A drag chain follows the feed carriage of a seam welder head. This carrier ties the chain's moving end to the bracket of the carriage's ball nut. Datum: chain's centre line, top of its end bracket, last chain pin; x right, y forward, z up, mm.

- The end bracket is 20.4 wide. M3 screws come up through it at y 8 and 18.
- The nut bracket has an upright face at x 14, from y 1.5 to 17.5, with M3 threads at y 5 and 14, z 18.8.
- A bush block stands at x −14. The screwdriver for the nut bracket's screws comes through it from the left.
- The carriage plate is at z 32.8.
- Chain and wires weigh less than 2 N and move at up to 38 mm/s.
- 30 a year.

The chain's end lies flat and the nut bracket's face is upright, so the simplest link is an angle. It is laser cut from 2 mm 5052-H32 and bent once, with a 2 mm inside radius.

The flat leg lies on the chain's end bracket, 28 mm long. It stops at x −10, which leaves 4 mm to the bush block. Sheet this thin would give an M3 screw only four turns of thread, so two 4.2 mm holes take self-clinching nuts instead.

The other leg stands 25 mm high against the nut bracket, 7.8 mm below the carriage plate. Its two 3.4 mm holes are 18.8 mm up, so the screwdriver passes well above the nuts.

Strength isn't in question: 2 N at 14 mm is 0.028 N m, or 1.5 MPa in the 28 x 2 mm section at the bend.

CAD program (CadQuery, mm):

```python
"""Chain carrier. The origin is the brief's datum, but y points backward here: the brief's y 8 is y -8."""

import cadquery as cq

SHEET = 2
TRAY_X = -36
SUPPORT_DROP = 30
FEED_SCREW_Z = 54
CHUCK_Y = 352.5
BRACKET_W = 44
BRACKET_Y = -34
CHAIN_W = 17
CHAIN_H = 15
CHAIN_R = 20
CHAIN_PITCH = 20
CHAIN_LINKS = (6, 2)
CHAIN_Y = 368
CHAIN_END = 28
CHAIN_BOLTS = (8, 18)
CHAIN_PLAY = 0.2
CHAIN_CHEEK = 1.5
CHAIN_BASE = 4
CARRIER_H = 25
CARRIER_BOLTS = 9
CARRIER_BOLT_Z = 102
CLEAR = {3: 3.4, 4: 4.5, 5: 5.5, 6: 6.6, 8: 9}
CLINCH = {3: (4.2, 6.3, 1.5), 4: (5.4, 7.9, 2)}  # self-clinching nuts: shank, body, height

TRAY_Z = FEED_SCREW_Z - SUPPORT_DROP
CARRIER_Y = CHAIN_Y - CHAIN_LINKS[1] * CHAIN_PITCH
CARRIER_Z = TRAY_Z + CHAIN_H + 2 * CHAIN_R + CHAIN_PLAY + CHAIN_BASE
CARRIER_REACH = -BRACKET_W / 2 - TRAY_X
CARRIER_LINE = [(-CHAIN_W / 2 - CHAIN_CHEEK, 0), (CARRIER_REACH, 0), (CARRIER_REACH, CARRIER_H)]
CARRIER_HOLES = [
    (CHUCK_Y + BRACKET_Y + k * CARRIER_BOLTS / 2 - CARRIER_Y, CARRIER_BOLT_Z - CARRIER_Z) for k in (-1, 1)
]

carrier = (
    cq.Workplane("XZ")
    .polyline(
        [
            *CARRIER_LINE,
            (CARRIER_REACH - SHEET, CARRIER_H),
            (CARRIER_REACH - SHEET, SHEET),
            (CARRIER_LINE[0][0], SHEET),
        ]
    )
    .close()
    .extrude(CHAIN_END)
)

# the bend, with an inside radius of one sheet thickness
carrier = carrier.edges("|Y and >X and <Z").fillet(2 * SHEET)
carrier = carrier.edges(
    cq.selectors.NearestToPointSelector((CARRIER_REACH - SHEET, -CHAIN_END / 2, SHEET))
).fillet(SHEET)

chain_holes = (
    cq.Workplane("XY")
    .pushPoints([(0, -y) for y in CHAIN_BOLTS])
    .circle(CLINCH[3][0] / 2)
    .extrude(SHEET)
)
bracket_holes = (
    cq.Workplane("YZ", origin=(CARRIER_REACH, 0, 0))
    .pushPoints(CARRIER_HOLES)
    .circle(CLEAR[3] / 2)
    .extrude(-SHEET)
)

result = carrier.cut(chain_holes).cut(bracket_holes)
```
